- Job: guides the push stem of a prosthetic leg's pin lock, and stops the sprung latch when it is shut.
- Datum: the latch's shoulder in its shut position, measuring outward along the stem.
- Stem: 9.9 mm in diameter, from 0 to 32.5 mm, where a knob sits. The shoulder behind it is 13.9 mm wide. Stem and knob move 2 mm inward when pressed.
- Lock block: its outer face is at 7.5 mm, with an M16 × 1 thread 8 mm deep.
- A locking nut, M16 × 1 and 5 mm thick, sits on that face.
- The stop position is set by screwing the bush in or out, with a spanner from outside.
- Spring load on the stop: about 13 N. The knob is often pushed off-centre.
- Sweat and dust. 1,500 a year.

With 13 N on its end, strength asks nothing, so I use 6061 aluminium, anodised against sweat. Thread and 10 mm bore are cut in one chucking, so the stem runs true to the lock.

The bush is 24.5 mm long. An off-centre push on the knob can then tilt the stem by only 0.1 / 24.5, about 0.2°. That also leaves 6 mm to the pressed knob, so the bush never stops it.

The M16 × 1 thread runs 12.5 mm from the inner end, through the block and the nut. A groove 2 mm wide and 0.7 mm deep ends it. The last 5 mm carry two flats, 14 mm apart, so that one spanner holds the bush while another locks the nut. The inner end face is the latch's stop. Small chamfers at both ends of the bore lead the stem in.

The model, in build123d:

```python
"""Release bush."""

import math
from build123d import *

LOCK_W = 46
LATCH_SHOULDER_X = -15.5
LATCH_STEM_D = 10
BUSH_D, BUSH_END_X = 16, -40
BUSH_FLATS = 14
BUSH_FLATS_L = 5
NUT_L = 5
SIDES = (1, -1)


def outline(points, plane=Plane.XZ):
    """A closed sketch. A third number is the radius of the arc that leads to that point, negative if it turns left."""
    with BuildSketch(plane) as sketch:
        with BuildLine():
            for a, b in zip(points, [*points[1:], points[0]]):
                RadiusArc(a[:2], b[:2], b[2]) if len(b) == 3 else Line(a[:2], b)
        make_face()
    return sketch.sketch


def land(d, z0, z1, start=0.0, end=0.0):
    """Half-section points of one diameter from z0 to z1, with a chamfer at either end (negative in a bore)."""
    r, way = d / 2, math.copysign(1, z1 - z0)
    first = [(r - start, z0), (r, z0 + way * abs(start))] if start else [(r, z0)]
    last = [(r, z1 - way * abs(end)), (r - end, z1)] if end else [(r, z1)]
    return first + last


def groove(d, root, z, width):
    """Half-section points of a groove centred on z; the width is negative on the way down a bore."""
    return [(d / 2, z - width / 2), (root / 2, z - width / 2), (root / 2, z + width / 2), (d / 2, z + width / 2)]


def grooved(points, *grooves):
    """A land with grooves in it."""
    k = next(k for k in range(1, len(points)) if points[k][0] == points[k - 1][0])
    return [*points[:k], *(p for g in grooves for p in g), *points[k:]]


def cut_flats(across, z0, z1):
    """Two spanner flats on a turned piece."""
    with Locations(*[(0, side * across, (z0 + z1) / 2) for side in SIDES]):
        Box(2 * across, across, z1 - z0, mode=Mode.SUBTRACT)


BUSH_L = LATCH_SHOULDER_X - BUSH_END_X
BUSH_THREADED = LATCH_SHOULDER_X + LOCK_W / 2 + NUT_L

with BuildPart() as bush:
    revolve(outline([*grooved(land(BUSH_D, 0, BUSH_L, 0.7, 1), groove(BUSH_D, BUSH_D - 1.4, BUSH_THREADED + 1, 2)), *land(LATCH_STEM_D, BUSH_L, 0, -0.3, -0.3)]), Axis.Z)
    cut_flats(BUSH_FLATS, BUSH_L - BUSH_FLATS_L, BUSH_L)

result = bush.part
```
